A probe at the front of a crawler has an electric lead and a water hose, which run back under the camera head. A roller above them keeps them down, clear of the head, and side by side.

- Axle: fixed, stainless, 4.97 mm in diameter. Datum is its middle.
- It spans two aluminium cheeks with faces 28 mm either side.
- The lead is a pair of 1.8 mm cables, the hose 4 mm; they pass about 10 mm right and left of the middle.
- The head's corner sweeps a radius of 70 mm about an axis 24 mm behind and 78 mm above the datum.
- A 5 mm rod runs across, 13 mm ahead and 9.5 mm below.
- Pull of lead and hose: up to 50 N. Salt water, no grease.
- 150 a year.

Acetal runs on a stainless axle in water without grease and is kind to a hose, so the roller is turned from acetal bar and needs no bushes. The bore is 5.2 mm, a loose fit that sand can wash out of.

The head's corner passes 81.6 - 70 = 11.6 mm from the axle. A roller 16 mm in diameter leaves 3.6 mm there, and more to the rod.

Two grooves, 9.5 wide and 2 deep, lie centred 9.75 mm either side of the middle. Each takes the pair of cables or the hose with room to shift, and the land between keeps them apart. The ends narrow to 9 mm for the last 2.7 mm, so only small rings can rub on the cheeks, with 0.3 mm of play on each side.

The part in CadQuery (millimetres):

```python
"""Cable roller."""

import cadquery as cq

AXLE_HOLE = 5.1  # diameter of the axle's holes in the cheeks
NOSE_X = (28, 57)


def groove(inner_d, outer_d, z, width):
    """A turned groove between two diameters, from z upward."""
    return cq.Workplane("XY", origin=(0, 0, z)).circle(outer_d / 2).circle(inner_d / 2).extrude(width)


half = NOSE_X[0] - 0.3
lead = 0.6

roller = (
    cq.Workplane("XY")
    .cylinder(2 * 25, 16 / 2)
    .faces("|Z")
    .edges()
    .chamfer(lead)
    .union(cq.Workplane("XY").cylinder(2 * half, 9 / 2))
    .faces(">Z")
    .workplane(origin=(0, 0, half))
    .hole(AXLE_HOLE + 0.1)
    .faces("<Z or >Z")
    .edges()
    .chamfer(lead)
)
for z in (-14.5, 5):
    roller = roller.cut(groove(12, 17, z, 9.5))

result = roller
```
